Between a lock housing and a cabinet door, splashing water has to be kept out of a round-ended cut-out, at -30 to +70 °C. With x measured from the lock's spindle axis, the housing has a ridge round the cut-out, 28 mm wide with end centres at x 1 and 126, and an outer lip, 36.4 mm wide inside with end centres at x -2 and 126. Both touch the door. Between them the housing's back, 32.3 mm wide about the lip's centres, lies 1.7 mm off the door and bears on the seal; 60,000 are needed a year.

The gap is fixed at 1.7 mm by metal on metal, so the free thickness alone sets the squeeze. Closed-cell EPDM sheet of 2.5 mm is pressed by 32 percent; 2 mm would give only 15. EPDM suits the temperatures and the weather, and closed cells do not soak up water.

It is a flat ring, cut on a steel-rule die, which is cheap and needs no mould. The outline keeps 0.4 mm away from ridge and lip, so that the ring drops in without being trapped under either. That leaves a band 3.4 mm wide along the sides, of which the housing's back presses about 1.8 mm; the rest makes the ring wide enough to cut and handle. At the spindle end, where the two outlines have different centres, it widens to 6.4 mm.

The model, in FreeCAD:

```python
"""Gasket."""

import FreeCAD as App
import Part
from FreeCAD import Vector

PLAY = 0.2
ROOT_R = 0.4
SPAN = 124  # between the centres of the lever's round ends
BODY_X = (-2, SPAN + 2)
CUT_OUT_X = (1, 126)
LAND_R = 14
LIP_R = (18.2, 19.5)
GASKET_T = 2.5  # free; on a door it is squeezed by 32%, down to land and lip


def oval(x0, x1, r):
    """A strip with round ends about x0 and x1."""
    outline = Part.Wire([
        Part.LineSegment(Vector(x0, -r, 0), Vector(x1, -r, 0)).toShape(),
        Part.Arc(Vector(x1, -r, 0), Vector(x1 + r, 0, 0), Vector(x1, r, 0)).toShape(),
        Part.LineSegment(Vector(x1, r, 0), Vector(x0, r, 0)).toShape(),
        Part.Arc(Vector(x0, r, 0), Vector(x0 - r, 0, 0), Vector(x0, -r, 0)).toShape(),
    ])
    return Part.Face(outline).extrude(Vector(0, 0, GASKET_T))


gasket = oval(*BODY_X, LIP_R[0] - 2 * PLAY).cut(oval(*CUT_OUT_X, LAND_R + ROOT_R))

result = gasket
Part.show(result)
```
